A transport robot rolls on four swivel casters, and this part joins each wheel to its swivel pin; 4,800 are needed a year. Heights are from the floor, lengths from the swivel axis. The wheel is 125 mm in diameter and 32 mm wide, with its M8 axle 62.5 mm high and 38 mm behind the swivel axis. Its hub stack is 39.5 mm wide. The pin has a 22 mm spigot and, above it, a 30 mm collar. The fixed bearing head begins 132.5 mm up. A foot guard, 50.1 mm wide inside, slips over the outside. At a 20 mm sill the axle takes 1.3 kN upward and 1.4 kN backward, with shocks. Floors are dry but carry grit, which must not jam the wheel.

Height decides the crown. Only 7.5 mm lie between the tread's top and the bearing head, so the crown is 5 mm thick, with 1.5 mm under it and 1 mm over it. Grit would jam in 1.5 mm, so the crown is notched 32 mm wide over the wheel. Where the notch ends, 17 mm behind the swivel axis, the wheel has already dropped 5 mm below the crown.

The fork is one laser-cut blank of S355, folded into a U that is 40 mm wide inside. The hub stack slides in with 0.25 mm on each side, and the axle nut then closes the legs onto it. The 8.2 mm axle holes are drilled in line after folding, because a fold would not bring two cut holes into line closely enough. The notch and the pin hole are cut after folding too. The crown is flat for only 30 mm between its bends, so the notch runs 1 mm into each of them, where a blank already cut away would not fold to shape, and the hole, 3.9 mm from them, would be pulled out of round.

S355 welds well to the pin. The weld round the 22.2 mm pin hole is the most stressed place: an estimated 300 MPa with impact, against a yield strength of 355, still to be tested. Yield covers a single blow, but sills come again and again: by the usual fatigue curve for such a weld, 71 MPa at 2 million cycles, 300 MPa is good for only about 26,000 crossings. So the test must repeat the sill as often as a robot meets it in its life.

CAD program (build123d, mm):

```python
"""Caster fork. Its crown is notched over the wheel, so that grit passes."""

from collections import namedtuple
from math import cos, radians, sin, tan
from build123d import *

UP = (0, 0, 1)
DOWN = (0, 0, -1)
BACK = (0, 1, 0)
CASTER_D = 125
TRAIL = 38
FORK_T, FORK_GAP, FORK_Z, FORK_BACK, FORK_FRONT, FORK_EYE = 5, 40, 126.5, -44, 22, 15
CROWN_NOTCH = (-17, 16, 8)
CASTER_BEARING = (8, 22, 7)
Drilling = namedtuple("Drilling", "at along d depth tap tap_depth pitch sink ream", defaults=(0, 0, 0, 0, 0))


def facing(at, way, x_dir=None):
    """A place whose z axis points that way."""
    return Plane(at, x_dir=x_dir, z_dir=way).location


def outline(points, plane=Plane.XY, radius=0):
    """A polygon; a third number at a corner is its own radius."""
    clockwise = sum(a[0] * b[1] - b[0] * a[1] for a, b in zip(points, [*points[1:], points[0]])) < 0
    with BuildSketch(plane) as sketch:
        Polygon(*[p[:2] for p in points][::-1 if clockwise else 1], align=None)
        for p in points:
            if r := p[2] if len(p) > 2 else radius:
                fillet(sketch.vertices().sort_by_distance((*p[:2], 0))[0], r)
    return sketch.sketch


def both(half):
    """A half outline and its mirror image about x = 0."""
    return [*half, *[(-p[0], *p[1:]) for p in reversed(half)]]


def slab(sketch, way, length, draft=0):
    """A sketch extruded one way, narrowing by the draft."""
    face = sketch.face()
    place = facing(face.center(), face.normal_at())
    with BuildPart() as part:
        extrude(face.moved(place.inverse()), amount=length, taper=draft)
        if face.normal_at().dot(Vector(way)) < 0:
            mirror(about=Plane.XY, mode=Mode.REPLACE)
    return place * part.part


def prism(points, z0, z1, radius=0, draft=0):
    """A polygon drawn at z0 and extruded up or down to z1."""
    return slab(outline(points, Plane.XY.offset(z0), radius), UP if z1 > z0 else DOWN, abs(z1 - z0), draft)


def turned(profile):
    """A (radius, z) profile revolved about z."""
    with BuildPart() as part:
        revolve(outline(profile, Plane.XZ), Axis.Z)
    return part.part


def rod(at, way, d, length, draft=0):
    """A cylinder, or a cone that narrows by the draft, from a point along a direction."""
    return facing(at, way) * turned([(0, 0), (d / 2, 0), (d / 2 - length * tan(radians(draft)), length), (0, length)])


def drillings(holes):
    """What the drills, taps, reamers and countersinks take away."""
    cuts = []
    for h in holes:
        r, mouth = h.d / 2, (h.tap or h.ream or h.d) / 2
        profile = [(0, 0), (h.sink / 2, 0), (mouth, h.sink / 2 - mouth)] if h.sink else [(0, 0), (mouth, 0)]
        profile += [(mouth, h.tap_depth), (r, h.tap_depth)] * (mouth > r)
        cuts.append(facing(h.at, h.along) * turned([*profile, (r, h.depth), (0, h.depth + r / tan(radians(59)))]))
    return cuts


def polar(radius, angle, x=0, y=0):
    return x + radius * cos(radians(angle)), y + radius * sin(radians(angle))


AXLE = (-TRAIL, CASTER_D / 2)
FORK_TOP, FORK_HALF = FORK_Z + FORK_T, FORK_GAP / 2 + FORK_T
KINGPIN_SPIGOT = 22


def channel(half, thickness, radius, z0, z1, plane):
    """The section of a folded U, half wide outside, from the outer face of its web at z0 to the ends of its legs at z1."""
    way = 1 if z1 > z0 else -1
    return outline(both([(half, z0, radius + thickness), (half, z1), (half - thickness, z1), (half - thickness, z0 + way * thickness, radius)]), plane)


FORK_HOLES = [Drilling((AXLE[0], -FORK_HALF, AXLE[1]), BACK, CASTER_BEARING[0] + 0.2, 2 * FORK_HALF)]
CROWN_CUT = [(FORK_BACK - 3, -CROWN_NOTCH[1]), *[(CROWN_NOTCH[0], s * CROWN_NOTCH[1], CROWN_NOTCH[2]) for s in (-1, 1)], (FORK_BACK - 3, CROWN_NOTCH[1])]
holes = True

(x, z), knee = AXLE, FORK_Z - 2 * FORK_T
with BuildPart() as part:
    extrude(channel(FORK_HALF, FORK_T, FORK_T, FORK_TOP, z - FORK_EYE, Plane.YZ), amount=CASTER_D / 2, both=True)
    with BuildSketch(Plane.XZ) as leg:
        with BuildLine():
            eye = ThreePointArc(*[polar(FORK_EYE, a, x, z) for a in (171, 250, 320)])
            Polyline(eye @ 1, (FORK_FRONT, knee), (FORK_FRONT, FORK_TOP), (FORK_BACK, FORK_TOP), (FORK_BACK, knee), eye @ 0)
        make_face()
    extrude(leg.sketch, amount=FORK_HALF, both=True, mode=Mode.INTERSECT)
    add(rod((0, 0, FORK_Z), UP, KINGPIN_SPIGOT + 0.2, FORK_T), mode=Mode.SUBTRACT)
    if holes:
        add([prism(CROWN_CUT, knee, FORK_TOP), *drillings(FORK_HOLES)], mode=Mode.SUBTRACT)

result = part.part
```
